Lower crossbar for a cutting head with two vertical lifts. It steadies the lower ends of both ball screws, stops the lifts at the bottom and holds a pointing laser.

x runs forward from the head's upright plate (12 thick, 176 wide), y from its middle. The screws are at x = 37, y = ±40, with 8 mm ends in 8 x 16 x 5 bearings, and must line up with seats higher on the plate. Each lift lands on the bar's top face at x = 13 to 21 with up to 1,080 N, perhaps both at once. Steering motors, 40 mm square at x = 79, y = ±40, dip 3 mm below that top face; they slide 1.5 mm each way along x to tension their belts. The laser is 12 mm across and points down at x = 100, y = −84. 120 a year.

The motors shape it. They start at x = 59, or 57.5 when slid fully back, and dip below the bar's top, so the main bar is 50 deep and stays at least 7.5 clear. One arm, 20 wide, runs out beside them at y = −94 to −74 to reach the laser, which slides into a 12.1 hole under an M3 set screw.

Both lifts landing together give 2 x 1,080 N x 17 mm = 37 N m. Three M4 screws in the back edge of a 12 mm bar have 6 mm of lever, so each sees about 2 kN, within an M4's preload.

Two 4 mm dowels, in a hole and a slot, set the bar so that the bearings line up with the seats above. The bearings press into 5 mm deep seats from the top, over 13 mm holes.

It is milled from 6061 tooling plate in two set-ups; the edge holes are made in a jig. Anodised.

The part in FreeCAD (millimetres):

```python
"""Foot bar."""

import FreeCAD as App
import Part
from FreeCAD import Vector
import math

PX = Vector(1, 0, 0)
PY = Vector(0, 1, 0)
PZ = Vector(0, 0, 1)
NZ = Vector(0, 0, -1)
LEAD_IN = 0.5
GRIP = 0.01
PITCH = {3: 0.5, 4: 0.7, 5: 0.8, 6: 1, 8: 1.25, 12: 1.75, 16: 2}
BEARINGS = {"608": (8, 22, 7), "688": (8, 16, 5), "705 pair": (5, 14, 10), "708 pair": (8, 22, 14), "3805": (25, 37, 10), "6001": (12, 28, 8),
            "6809": (45, 58, 7), "6901": (12, 24, 6), "6902": (15, 28, 7)}
REAM_STOCK = 0.2
DOWEL_SLOT = {d: (d + 1, d + 0.04) for d in (4, 6)}
STATION_DY = 40
SCREW_X = 37
BAR_DOWELS = (-40, 40)
DOWEL_DEEP = 8
FOOT_BAR_T = 12
FOOT_BAR_SCREWS = (-76, 0, 76)
LASER_AT = (100, -84)
FOOT_BAR = [(0, -94), (110, -94, 9), (110, -74, 9), (50, -74, 7), (50, 82, 6), (0, 82)]


def drill(shape, points, way, d, depth):
    for p in points:
        shape = shape.cut(Part.makeCylinder(d / 2, depth, Vector(p), way))
    return shape


def tapped(shape, points, way, m, depth):
    """Blind threads; the core hole runs three pitches further."""
    shape = drill(shape, points, way, m, depth)
    return drill(shape, points, way, m - PITCH[m], depth + 3 * PITCH[m])


def countersink(shape, points, way, d, depth):
    for p in points:
        shape = shape.cut(Part.makeCone(d / 2, d / 2 - depth, depth, Vector(p), way))
    return shape


def blind(shape, points, way, d, depth):
    """Drilled holes that end in the drill's point."""
    shape = drill(shape, points, way, d, depth)
    for p in points:
        shape = shape.cut(Part.makeCone(d / 2, 0.05, 0.3 * d - 0.03, Vector(p) + way * depth, way))
    return shape


def reamed(shape, points, way, d, depth):
    """Blind holes for pins; the reamer stops 0.5 short."""
    shape = drill(shape, points, way, d, depth - 0.5)
    return blind(shape, points, way, round(d - REAM_STOCK, 1), depth)


def seat(shape, points, way, d, depth):
    """A bore that fits, with its lead-in."""
    shape = drill(shape, points, way, d, depth)
    return countersink(shape, points, way, d + 2 * LEAD_IN, LEAD_IN)


def bearing_seat(shape, points, way, bearing, play=-GRIP):
    _, outside, width = BEARINGS[bearing]
    return seat(shape, points, way, outside + play, width)


def slots(shape, points, way, length, width, depth, along):
    """Round-ended."""
    half = along * ((length - width) / 2)
    end = along * (length / 2)
    side = way.cross(along) * (width / 2)
    for p in points:
        p = Vector(p)
        a, b = p - half + side, p + half + side
        c, d = p + half - side, p - half - side
        wire = Part.Wire([
            Part.LineSegment(a, b).toShape(),
            Part.Arc(b, p + end, c).toShape(),
            Part.LineSegment(c, d).toShape(),
            Part.Arc(d, p - end, a).toShape(),
        ])
        shape = shape.cut(Part.Face(wire).extrude(way * depth))
    return shape


def prism(corners, length):
    """Extrudes an outline; a corner's third number is its radius."""
    points = [Vector(c[0], c[1], 0) for c in corners]
    bends = []
    for i, c in enumerate(corners):
        p = points[i]
        if len(c) > 2 and c[2]:
            r = c[2]
            back = (points[i - 1] - p).normalize()
            ahead = (points(i + 1) if callable(points) else points[(i + 1) % len(points)]) - p
            ahead.normalize()
            half = back.getAngle(ahead) / 2
            reach = r / math.tan(half)
            middle = (back + ahead).normalize() * (r / math.sin(half) - r)
            bends.append((p + back * reach, p + middle, p + ahead * reach))
        else:
            bends.append((p, None, p))
    edges = []
    for i, (start, middle, end) in enumerate(bends):
        if middle is not None:
            edges.append(Part.Arc(start, middle, end).toShape())
        edges.append(Part.LineSegment(end, bends[(i + 1) % len(bends)][0]).toShape())
    return Part.Face(Part.Wire(edges)).extrude(PZ * length)


STATION_Y = (-STATION_DY, STATION_DY)


def dowel_seats(shape, ys, x, z):
    """A hole and a slot, in a face that looks toward -x."""
    shape = reamed(shape, [(x, ys[0], z)], PX, 4, DOWEL_DEEP + 1)
    return slots(shape, [(x, ys[1], z)], PX, *DOWEL_SLOT[4], DOWEL_DEEP + 1, PY)


part = prism(FOOT_BAR, FOOT_BAR_T)
part = drill(part, [(SCREW_X, y, 0) for y in STATION_Y], PZ, 13, FOOT_BAR_T)
part = bearing_seat(part, [(SCREW_X, y, FOOT_BAR_T) for y in STATION_Y], NZ, "688")
part = drill(part, [(*LASER_AT, 0)], PZ, 12.1, FOOT_BAR_T)
part = drill(part, [(LASER_AT[0], FOOT_BAR[0][1], FOOT_BAR_T / 2)], PY, 3, 5)
part = tapped(part, [(0, y, FOOT_BAR_T / 2) for y in FOOT_BAR_SCREWS], PX, 4, 11)
part = dowel_seats(part, BAR_DOWELS, 0, FOOT_BAR_T / 2)

result = part.removeSplitter()
Part.show(result)
```
